- Joins a walking robot's hip servo to its foot; the same piece serves both sides.
- Datum: floor under the hip axis; y rearward, z up, mm.
- Hip: the servo's shaft points down, gear-head tip at z 44.5. Its two-armed horn ends 4.6 below the tip; arms 15 long, 1.5 thick, with screw holes at radius 12.5. The centre screw goes in last.
- Ankle: fore-and-aft axis at z 12, roll ±25°. The foot's servo points forward, tip at y −15.4, with a similar one-armed horn already on it.
- The foot's block fills y −17 to 18.2, up to z 23. A 5 mm pivot pin enters it from behind, held by a 2 mm screw 5.2 above the axis.
- The sole's top is at z 2.5; its end rims stand at y ±25.5.
- The ankle's lead climbs behind; its plug is 7.9 × 2.5.
- Load 51 N down, acting 6 mm behind the hip axis; servo stall 0.18 N m. 100 a year.

The ankle can be held at both ends, so the leg is a fork: a bridge on top and a cheek before and behind the foot's block. It is PLA, printed on its side, so layers run along the cheeks and bending does not pull them apart.

Under the hip horn's recess the bridge is 5.6 mm thick, with a 4.5 mm hole through which the centre screw is driven from below. It is a beam across the two ankle bearings. The rear one carries about 34 N, so the bridge sees 34 × 17.2 / (9.5 × 5.6² / 6) = 12 MPa.

The front cheek is 4.1 mm thick. A recess open at the bottom lets the foot slide up with its horn on; one cross screw then locks the horn. The rear cheek, 3.9 mm thick, has a closed 5.2 mm eye for the pin.

The lower ends are round, 7 mm in radius about the ankle axis, and stay 2.5 mm above a level sole. A loop on the back guides the lead and passes its plug.

CAD program (CadQuery, mm):

```python
"""Leg."""

import cadquery as cq

WALL = 2
POCKET_PLAY = 0.3  # a side, round a servo
HORN_PLAY = 0.2  # a side, round a horn
RUN_PLAY = 0.4  # off a peg's diameter, and between a cheek and what turns in it
LEAD_IN = 0.4
PILOT_D = 1.6
HEAD_CLEAR_D = 4.5
SERVO_H = 27.4
SPLINE_H = 3.6
HORN_HUB_D = 7
HORN_TOP = 4.6
HORN_L, HORN_TIP_D, HORN_SCREW_R = 15, 4.2, 12.5
HUB_CLEAR_D = HORN_HUB_D + 2 * HORN_PLAY
HIP_SERVO_Z = 44.5
LEG_W, LEG_D, LEG_TOP_Z, LEG_R, LEG_BEVEL = 14, 45, 44, 3, 0.7
LEG_SLOPE, LEG_TAPER, LEG_BRIDGE_T, LEG_FRONT_T, LEG_FRONT_WALL = 4.5, 1.2, 9.7, 4.1, 2.5
ANKLE_Z, ANKLE_HEAD_D = 12, 4.2
PIN_SEAT_D = 5.2
PIN_SCREW_R = 5.2
LOOP_Z, LOOP_GAP, LOOP_T = (21, 29), 3, 1.4  # loop for the ankle lead
ANKLE_SERVO_Y = -LEG_D / 2 + LEG_FRONT_WALL + HORN_TOP
ANKLE_RETREAT = SPLINE_H + 2 * POCKET_PLAY
TAIL_Y = ANKLE_SERVO_Y + SERVO_H + ANKLE_RETREAT + WALL


def block(x, y, z):
    """Box between two values on each axis."""
    size = [b - a for a, b in (x, y, z)]
    return cq.Workplane().box(*size, centered=False).translate((x[0], y[0], z[0]))


def bore(point, direction, d, depth):
    """Hole from the point along the direction, with a lead-in."""
    hole = cq.Solid.makeCylinder(d / 2, depth, cq.Vector(*point), cq.Vector(*direction))
    lead_in = cq.Solid.makeCone(d / 2 + LEAD_IN, d / 2, LEAD_IN, cq.Vector(*point), cq.Vector(*direction))
    return cq.Workplane(obj=hole).union(cq.Workplane(obj=lead_in))


def horn(plane, arms, height, play=0):
    """Horn with one or two arms, the first along the plane's x."""
    hub, tip, reach = HORN_HUB_D / 2 + play, HORN_TIP_D / 2 + play, HORN_L - HORN_TIP_D / 2
    body = cq.Workplane(plane).circle(hub).extrude(height)
    for end in (reach, -reach)[:arms]:
        arm = (
            cq.Workplane(plane)
            .polyline([(0, -hub + 0.3), (end, -tip), (end, tip), (0, hub - 0.3)])
            .close()
            .extrude(height)
        )
        body = body.union(arm).union(cq.Workplane(plane).moveTo(end, 0).circle(tip).extrude(height))
    return body


front_y, bridge_z, horn_z = -LEG_D / 2, LEG_TOP_Z - LEG_BRIDGE_T, HIP_SERVO_Z - HORN_TOP
half, slope_z = LEG_W / 2, LEG_TOP_Z - LEG_SLOPE
leg = (
    cq.Workplane("XZ")
    .moveTo(half, ANKLE_Z)
    .lineTo(half, slope_z)
    .lineTo(half - LEG_TAPER, LEG_TOP_Z)
    .lineTo(LEG_TAPER - half, LEG_TOP_Z)
    .lineTo(-half, slope_z)
    .lineTo(-half, ANKLE_Z)
    .threePointArc((0, ANKLE_Z - half), (half, ANKLE_Z))
    .close()
    .extrude(LEG_D / 2, both=True)
    .faces("|Y")
    .edges()
    .chamfer(LEG_BEVEL)
)

# The shoulders slope in front and behind
shoulders = (
    block((-LEG_W, LEG_W), (-LEG_D / 2, LEG_D / 2), (0, LEG_TOP_Z))
    .edges("|X and >Z")
    .chamfer(LEG_SLOPE)
    .edges("|X")
    .edges(">>Z[1]")
    .fillet(LEG_R)
)
leg = leg.intersect(shoulders)
gap = (
    block((-LEG_W, LEG_W), (front_y + LEG_FRONT_T, TAIL_Y + RUN_PLAY), (0, bridge_z))
    .edges("|X and >Z")
    .fillet(WALL)
)
leg = leg.cut(gap)

# Hip horn's recess and screws
hip = cq.Plane((0, 0, horn_z), (0, 1, 0), (0, 0, 1))
leg = leg.cut(horn(hip, 2, LEG_TOP_Z - horn_z, HORN_PLAY))
leg = leg.cut(bore((0, 0, horn_z), (0, 0, -1), HEAD_CLEAR_D, LEG_BRIDGE_T))
for end in (1, -1):
    leg = leg.cut(bore((0, end * HORN_SCREW_R, horn_z), (0, 0, -1), PILOT_D, LEG_BRIDGE_T))

# The ankle horn slides up into the back of the front cheek; a screw threads through both as a cross pin, and the cheek closes round the centre screw's head
seat_y = front_y + LEG_FRONT_WALL
ankle = cq.Plane((0, seat_y, ANKLE_Z), (0, 0, 1), (0, 1, 0))
leg = leg.cut(horn(ankle, 1, LEG_FRONT_T - LEG_FRONT_WALL, HORN_PLAY))
leg = leg.cut(block((-HUB_CLEAR_D / 2, HUB_CLEAR_D / 2), (seat_y, front_y + LEG_FRONT_T), (0, ANKLE_Z)))
for z, d in ((ANKLE_Z, ANKLE_HEAD_D), (ANKLE_Z + HORN_SCREW_R, PILOT_D)):
    leg = leg.cut(bore((0, front_y, z), (0, 1, 0), d, LEG_FRONT_WALL))

# The rear cheek has a closed eye for the ankle pin, and a hole for its screw
for z, d in ((ANKLE_Z, PIN_SEAT_D), (ANKLE_Z + PIN_SCREW_R, PILOT_D)):
    leg = leg.cut(bore((0, LEG_D / 2, z), (0, -1, 0), d, LEG_D / 2 - TAIL_Y))

# Loop on the back, which guides the ankle lead and passes its plug
leg = leg.union(block((-LEG_W / 2, LEG_W / 2), (LEG_D / 2 - LEG_BEVEL, LEG_D / 2 + LOOP_GAP + LOOP_T), LOOP_Z))
leg = leg.cut(block((LOOP_T - LEG_W / 2, LEG_W / 2 - LOOP_T), (LEG_D / 2, LEG_D / 2 + LOOP_GAP), LOOP_Z))

result = leg
```
